Twelve slots in a motor's stator each need a lining between winding and iron. At 3,000 motors a year that makes 36,000 linings.

- The stack is 100 mm long. Measured from the motor's axis, a slot runs from 29.8 to 44 mm and widens from 8.2 to 15.8 mm. Its outer corners have a radius of 0.8.
- The slot's mouth, 3 mm wide at the inner end, must stay open for a winding needle.
- After winding, a plastic strip 7.2 wide and 0.75 thick is slid in across the mouth, inside the lining.
- From wire to iron, the way along any surface must be at least 3 mm, at the mouth and at both ends. The supply is 310 V.
- It may stand out of the stack by up to 4 mm at each end.
- It goes in along the slot by hand, and works up to 155 °C.

The shape is the same along its whole length, so I buy polyester film laminate already folded hot into a channel and cut it to length. That needs no tool for each piece, and a folded channel keeps its shape while it is pushed in.

Plain film ending at the slot's inner corners would leave the tooth tips bare. I fold two lips under the tips, up to the edges of the 3 mm mouth. The closing strip laps each lip by (7.2 − 3) / 2 = 2.1 mm. From the wire round the strip to the iron it is then 0.75 + 2.1 + 0.35 = 3.2 mm, with film 0.35 thick.

At the ends the liner stands out 3 mm, so it is 106 long. Over its edge the way is 3 mm down the outside plus the film's thickness, 3.35 mm. The outer corners follow the slot's 0.8 mm radius, so the film lies against the iron and takes no more room from the copper.

CAD program (FreeCAD, mm):

```python
"""Slot liner."""

import math
import FreeCAD as App
import Part
from FreeCAD import Vector

STACK_L = 100
TEETH, TOOTH_W = 12, 7.5
SLOT_MOUTH, SLOT_NEAR, SLOT_FAR, SLOT_R = 3, 29.8, 44, 0.8
LINER_T, LINER_OUT = 0.35, 3  # from wire to iron it is 3.2 or more along any face, over the liner's ends and under the wedge
LINER_L = STACK_L + 2 * LINER_OUT


def tan(degrees):
    return math.tan(math.radians(degrees))


def outline(points):
    """A closed outline through (u, v) or (u, v, corner radius)."""
    corners = [Vector(p[0], p[1], 0) for p in points]
    bends = []
    for i, p in enumerate(points):
        corner = corners[i]
        if len(p) == 2:
            bends.append((corner, None, corner))
            continue
        radius = p[2]
        back = (corners[i - 1] - corner).normalize()
        ahead = (corners[(i + 1) % len(corners)] - corner).normalize()
        half_angle = back.getAngle(ahead) / 2
        setback = radius / math.tan(half_angle)
        middle = corner + (back + ahead).normalize() * (radius / math.sin(half_angle) - radius)
        bends.append((corner + back * setback, middle, corner + ahead * setback))

    edges = []
    for i, (start, middle, end) in enumerate(bends):
        edges.append(Part.LineSegment(bends[i - 1][2], start).toShape())
        if middle is not None:
            edges.append(Part.Arc(start, middle, end).toShape())
    return Part.Face(Part.Wire(edges))


def slot_half_width(x):
    """Of a slot about +x, between parallel teeth."""
    return x * tan(180 / TEETH) - TOOTH_W / 2 / math.cos(math.pi / TEETH)


def skin(inset):
    near, far, slant = SLOT_NEAR + inset, SLOT_FAR - inset, inset / math.cos(math.pi / TEETH)
    return [(near, SLOT_MOUTH / 2), (near, slot_half_width(near) - slant, SLOT_R - inset), (far, slot_half_width(far) - slant, SLOT_R - inset)]


half = skin(0)[::-1] + skin(LINER_T)
liner = outline(half + [(p[0], -p[1], *p[2:]) for p in half[::-1]]).extrude(Vector(0, 0, LINER_L))

result = liner
Part.show(result)
```
